- Hangs one half of a light spray boom from a crossbar of the landing gear.
- Datum: the crossbar's axis, a tube of 19.05 mm along x.
- Two rods of 6.35 mm, 36 mm apart in x, hang from the part, parallel to each other, and pass in front of the bar. They are fixed for good.
- The boom can be set from 128 to 168 mm down the rods.
- The user tilts the boom forward or back to aim the spray, normally by 15°, and locks it with a hex key.
- Plants may drag at the boom with 5 N per hanger. A harder snag should turn it on the bar rather than break it.
- Shop rule for M4 bolts: 0.3 N m at most on plastic, 2 N m on metal.
- Spray and rain; 30 a year.

Tilt and overload both ask for a friction grip on the round bar. At the lowest setting the drag gives 5 x 0.168 = 0.84 N m. An M4 bolt at 0.3 N m pulls with roughly 375 N. The barrel hinges in its bottom wall, 11 mm below the bar's axis, and the bolt sits 17.5 mm above that axis, so the halves press on the bar with about 375 x 28.5 / 11 = 970 N. At a friction of 0.2 that holds about 0.2 x 970 x 19 = 3.7 N m, so plants don't move the boom and a real snag, of some 22 N per hanger, does. The sockets then see about 16 MPa, well below the 45 MPa or so that PA12 bears. The grip needs a trial on a wet tube.

The barrel is 48 mm long and slit along its whole length. The slit is 2.4 mm wide, so that a bore sintered slightly large still closes. The bolt sits in an ear on top, with a captive nut, where one key reaches it.

The rods are bonded 20 mm deep in sockets 15 mm in front of the bar's axis. That leaves 2.1 mm of nylon between the bores and lets the rods pass the bar.

Sintered PA12 makes barrel, ear and sockets in one piece, with no tool for 30 a year.

CAD program (CadQuery, mm):

```python
"""Hanger clamp. Pinched on the brace along x, so that the boom's angle can be set; two rods hang from its sockets."""

import math

import cadquery as cq

SIDES = (1, -1)
BOND = 0.3  # play on the diameter of a bonded seat in sintered nylon
GRIP = 0.05  # play of a clamp before it is tightened
LEAD = 0.5  # lead-in chamfer
SLIT = 2.4  # a pinched nylon ring takes up the play of its sintered bore, grips, and closes solid before its ears are overstrained
CLEAR = {3: 3.4, 4: 4.5, 6: 6.6}
NUT_FLATS = {3: 5.5, 4: 7}
BRACE_D = 19.05
ROD_D = 6.35
BRACE_RING = 25
EAR_OUT, EAR_W, EAR_T, EAR_NUT = 5, 13, 6.5, 3.5  # pinch ear: bolt beyond the ring, width, cheek, nut pocket
HANGER_PITCH = 36
HANGER_OFFSET = 15
HANGER_SOCKET = 20
ROD_RING = 11


def bore(d, start, end):
    """A hole along x with a lead-in at both ends."""
    r = d / 2
    return (
        cq.Workplane("XY")
        .polyline([
            (start, 0), (start, r + LEAD), (start + LEAD, r),
            (end - LEAD, r), (end, r + LEAD), (end, 0),
        ])
        .close()
        .revolve(360, (0, 0), (1, 0))
    )


def pinch_ear(ring):
    """Ear for an M4 bolt with its washer and a captive nut, on the +z side of a ring about x."""
    z = ring / 2 + EAR_OUT
    ear = (
        cq.Workplane("XZ", origin=(0, EAR_T, 0))
        .moveTo(-EAR_W / 2, ring / 2 - 3)
        .lineTo(EAR_W / 2, ring / 2 - 3)
        .lineTo(EAR_W / 2, z)
        .threePointArc((0, z + EAR_W / 2), (-EAR_W / 2, z))
        .close()
        .moveTo(0, z)
        .circle(CLEAR[4] / 2)
        .extrude(2 * EAR_T + EAR_NUT)
    )
    nut = (
        cq.Workplane(cq.Plane(origin=(0, -EAR_T - EAR_NUT, z), xDir=(0, 0, 1), normal=(0, 1, 0)))
        .polygon(6, (NUT_FLATS[4] + BOND) / math.cos(math.pi / 6))
        .extrude(EAR_NUT)
    )
    return ear.cut(nut)


half = HANGER_PITCH / 2 + 6
hangers = [(s * HANGER_PITCH / 2, HANGER_OFFSET) for s in SIDES]

sockets = (
    cq.Workplane("XY", origin=(0, 0, -HANGER_SOCKET))
    .pushPoints(hangers)
    .circle(ROD_RING / 2)
    .extrude(HANGER_SOCKET + 4)
)
holes = (
    cq.Workplane("XY", origin=(0, 0, -HANGER_SOCKET))
    .pushPoints(hangers)
    .circle((ROD_D + BOND) / 2)
    .extrude(HANGER_SOCKET)
)
slit = cq.Workplane("XY").box(
    2 * HANGER_PITCH, SLIT, BRACE_RING / 2 + EAR_OUT + EAR_W, centered=(True, True, False)
)

clamp = (
    cq.Workplane("YZ", origin=(-half, 0, 0))
    .circle(BRACE_RING / 2)
    .extrude(2 * half)
    .union(sockets)
    .cut(holes)
    .faces("<Z")
    .edges(cq.selectors.RadiusNthSelector(0))
    .chamfer(LEAD)
    .union(pinch_ear(BRACE_RING))
    .cut(slit)
    .cut(bore(BRACE_D + GRIP, -half, half))
)

result = clamp
```
